Four rubber buffers carry a robotic mower's floating shell, and each needs a piece on top that joins it to the shell and also ends the float at 8 mm to every side. Heights count from the shell's bosses, which have 3.5 mm tapping screws 28 mm ahead of and behind the buffer's axis: the buffer, 15 mm across with an M4 thread, ends at -3 mm; it stands on a pedestal of 24 mm diameter whose upper edge lies at -21 mm, and the lid around that lies at -33 mm. When the mower is lifted by its shell, two of the pieces may carry 45 N each, and a hard push brings 32 N sideways from the buffer and another 22 N at the stop. 80,000 a year, outdoors.

Joint and stop become one moulding. A bell hangs round the pedestal, and its bore opens from 39.7 mm at the top to 40.3 mm at the rim. The pedestal can therefore move 8 mm to any side before it touches, and a round stop works the same in every direction.

The rim ends at -30 mm, so it overlaps the pedestal by 9 mm and stays 3 mm above the lid. The wall is 2.4 mm thick at the rim and 3 mm at the top.

The buffer's M4 screw passes through a 3 mm floor. A strip of 66 x 18 mm, 4 mm thick, reaches out to the two shell screws and carries the lifting load past the bell.

Acetal is tough, slides on the pedestal without sticking and hardly changes size in the wet. Both faces of the bell are drafted, so a simple two-part mould makes it.

The model, in OpenSCAD:

```openscad
// Post socket.

$fn = 96;

FLOAT = 8;  // travel of the shell to every side
DRAFT = 1.5;
CLEAR_3_5 = 4.0;
CLEAR_M4 = 4.5;
POST_EARS = 28;
SOCKET_FLOOR = 3;
POST_H = 20;
LID_Z = 178;
PEDESTAL_D = 24;
PEDESTAL_Z = 188;
SOCKET_Z = PEDESTAL_Z + POST_H + SOCKET_FLOOR;

eps = 0.01;

// A rounded plate hanging down from z = 0 and narrowing by the draft.
module oblong_prism(length, width, radius, h, draft = DRAFT) {
    hull()
        for (x = [-1, 1], y = [-1, 1])
            translate([x * (length / 2 - radius), y * (width / 2 - radius), -h])
                cylinder(h = h, r1 = radius - h * tan(draft), r2 = radius);
}

// A drafted round, d across at its tip.
module boss(d, root, tip, draft) {
    h = abs(tip - root);
    r_root = d / 2 + h * tan(draft);
    translate([0, 0, min(root, tip)])
        cylinder(h = h, r1 = tip > root ? r_root : d / 2, r2 = tip > root ? d / 2 : r_root);
}

module hole(x, d) {
    translate([x, 0, -SOCKET_FLOOR - 2])
        cylinder(h = SOCKET_FLOOR + 3, d = d);
}

// Screwed on top of a post. Its bell stands round the lid's pedestal and ends the shell's float to every side.
module post_socket() {
    mouth = LID_Z + 3 - SOCKET_Z;
    bell = PEDESTAL_D + 2 * FLOAT;
    difference() {
        union() {
            oblong_prism(2 * POST_EARS + 10, 18, 4, 4);
            boss(bell + 5, 0, mouth, 0.8);
        }
        boss(bell - 0.3, mouth - eps, -SOCKET_FLOOR, 0.6);
        hole(0, CLEAR_M4);
        for (x = [POST_EARS, -POST_EARS])
            hole(x, CLEAR_3_5);
    }
}

post_socket();
```
